The tail of a toy robot rides on steel balls, 12 mm in diameter, that must roll in any direction. You are designing the cup that sits over one ball.

Heights are from the mat, positions from the ball's vertical axis. The ball's centre is at 6 mm. The tray's floor, with a hole for the ball, has its top at 5 mm. Two bosses, 5.6 mm across, stand 11 mm either side of the ball with their tops at 12 mm, drilled for 2.5 mm screws. A tray wall passes 4.9 mm from the centre of one boss, and another part begins 15 mm up, no nearer than 3.5 mm to the centre of either boss.

A thumb on the rear keys puts up to 24 N on one ball, upwards into the cup. Expect dust and no maintenance. 6,000 a year.

The ball slides in its cup whenever it rolls, so the cup is injection moulded in acetal, which is slippery against steel and needs no grease.

The seat is a dome of 6.15 mm radius over a 6 mm ball. It is set so that its crown, at 12 mm, touches the ball's top. The ball bears there, with room all round for dust.

Two caps drop over the bosses and rest on their tops, so the bosses set the height. The flange stays 0.4 mm above the tray's floor and cannot lift the cup off its seats. The 24 N goes up into two screws, 12 N each.

A 1.35 mm rib joins the caps to the dome, whose wall is 1.5 mm. The flange's ends are 9.4 mm across, which clears the tray's wall by 0.2 mm, and the caps end at 14 mm, under the part that begins at 15 mm. The screws' heads, 4.75 mm across, rise to 16.1 mm and pass that part with 1.1 mm to spare at the side.

The mould parts under the flange, and its core forms the ball's seat.

The model, in CadQuery:

```python
"""Ball cup."""

from math import radians, sqrt, tan
import cadquery as cq

BOTTOM = 3  # ground clearance
WALL, DRAFT, RIB_DRAFT = 2, 1, 0.5
FLOOR = BOTTOM + WALL
PLAY, FIT, LASH = 0.1, 0.2, 0.4  # room a side in one hole, between parts that meet at several places, and at the end of a stack
RIB = 1.35
ROOT = 0.5
LEAN = tan(radians(DRAFT))
CLEAR_D = 2.9
BOSS_D = 5.6
SOCKET_D = BOSS_D + 2 * FIT
EAR_D = 8.6
LOW_BOSS_TOP = 12
BALL_D = 12
BALL_PLAY = 0.15
CUP_WALL = 1.5
CUP_EARS = 11
CUP_UNDER = FLOOR + LASH

# Its flange, on z = 0, hangs clear of the tray's floor; the ball bears in its crown, and two caps sit on the tray's bosses
inner, centre, seat = BALL_D / 2 + BALL_PLAY, BALL_D / 2 - BALL_PLAY - CUP_UNDER, LOW_BOSS_TOP - CUP_UNDER
flange_r, ear_r = inner + CUP_WALL + 0.3, (EAR_D + 0.8) / 2
neck = sqrt(flange_r**2 - ear_r**2)  # where the ears' straight sides meet the round flange
crown = cq.Workplane("XY", origin=(0, 0, centre))
ears = cq.Workplane("XY").pushPoints([(-CUP_EARS, 0), (CUP_EARS, 0)])

cap = cq.Solid.makeCone(EAR_D / 2 + 0.3, EAR_D / 2 + 0.3 - (seat + WALL) * LEAN, seat + WALL)
socket = cq.Solid.makeCone(SOCKET_D / 2 + seat * LEAN, SOCKET_D / 2, seat)
root = cq.Solid.makeCone(SOCKET_D / 2 + ROOT + PLAY, SOCKET_D / 2, ROOT + PLAY)

cup = (
    cq.Workplane("XY")
    .moveTo(neck, -ear_r)
    .lineTo(CUP_EARS, -ear_r)
    .threePointArc((CUP_EARS + ear_r, 0), (CUP_EARS, ear_r))
    .lineTo(neck, ear_r)
    .threePointArc((0, flange_r), (-neck, ear_r))
    .lineTo(-CUP_EARS, ear_r)
    .threePointArc((-CUP_EARS - ear_r, 0), (-CUP_EARS, -ear_r))
    .lineTo(-neck, -ear_r)
    .threePointArc((0, -flange_r), (neck, -ear_r))
    .close()
    .extrude(CUP_WALL, taper=DRAFT)
    .union(crown.sphere(inner + CUP_WALL, angle1=0))
    .union(cq.Workplane("XY").rect(2 * CUP_EARS, RIB).extrude(seat - 1.5, taper=RIB_DRAFT))
    .union(ears.eachpoint(lambda loc: cap.moved(loc)))
    .cut(ears.eachpoint(lambda loc: socket.moved(loc)))
    .cut(ears.eachpoint(lambda loc: root.moved(loc)))
    .cut(ears.circle(CLEAR_D / 2).extrude(seat + WALL))
    .cut(crown.sphere(inner, angle1=0))
    .cut(cq.Workplane(obj=cq.Solid.makeCone(inner + centre * LEAN, inner, centre)))
)

result = cup
```
